A charger's control card, 56 x 44 mm and 1.6 mm thick, has to stand upright on the power board, also 1.6 mm thick, and exchange ten signals with it. Both have a row of ten 1.0 mm holes at 2.54 mm pitch; the card's row lies 4 mm above its lower edge, which rests on the board, and the card's near face stands 1.25 mm behind the centre line of the board's row. The joint is soldered once and never unplugged, and 1,500 are needed a year.

Since the card is never unplugged, a plug and socket would only add contacts that can fail. A bought angled pin header, soldered at both ends, does the job: ten brass pins in a plastic strip.

The strip is 25.4 mm long and 2.5 mm square, with the pins in its middle. Its back face is therefore 1.25 mm behind the board's row, exactly where the card stands, and the card's lower edge rests against it while it is soldered.

Each pin rises from the strip, turns at 4 mm above the board and runs back through the card. The pins are 0.7 mm thick, which leaves 0.3 mm of play in the holes. They reach 3 mm beyond the near face of each board, so 1.4 mm projects for the solder.

The part in FreeCAD (millimetres):

```python
"""Card header."""

import FreeCAD as App
import Part
from FreeCAD import Vector

CARD_PIN_Y = 4
CARD_PINS = [((i - 4.5) * 2.54, 0) for i in range(10)]
LEAD_L = 3

d = 0.7  # lead diameter

header = Part.makeBox(25.4, 2.5, 2.5, Vector(-25.4 / 2, -2.5 / 2, 0))
leads = [Part.makeCylinder(d / 2, LEAD_L, Vector(x, y, -LEAD_L)) for x, y in CARD_PINS]
w = d + 0.1
posts = [
    Part.makeBox(w, w, CARD_PIN_Y + d, Vector(x - w / 2, y - w / 2, 0))
    for x, y in CARD_PINS
]
pins = [
    Part.makeCylinder(d / 2, 1.25 + LEAD_L, Vector(x, y, CARD_PIN_Y), Vector(0, 1, 0))
    for x, y in CARD_PINS
]

result = header.multiFuse(leads + posts + pins).removeSplitter()
Part.show(result)
```
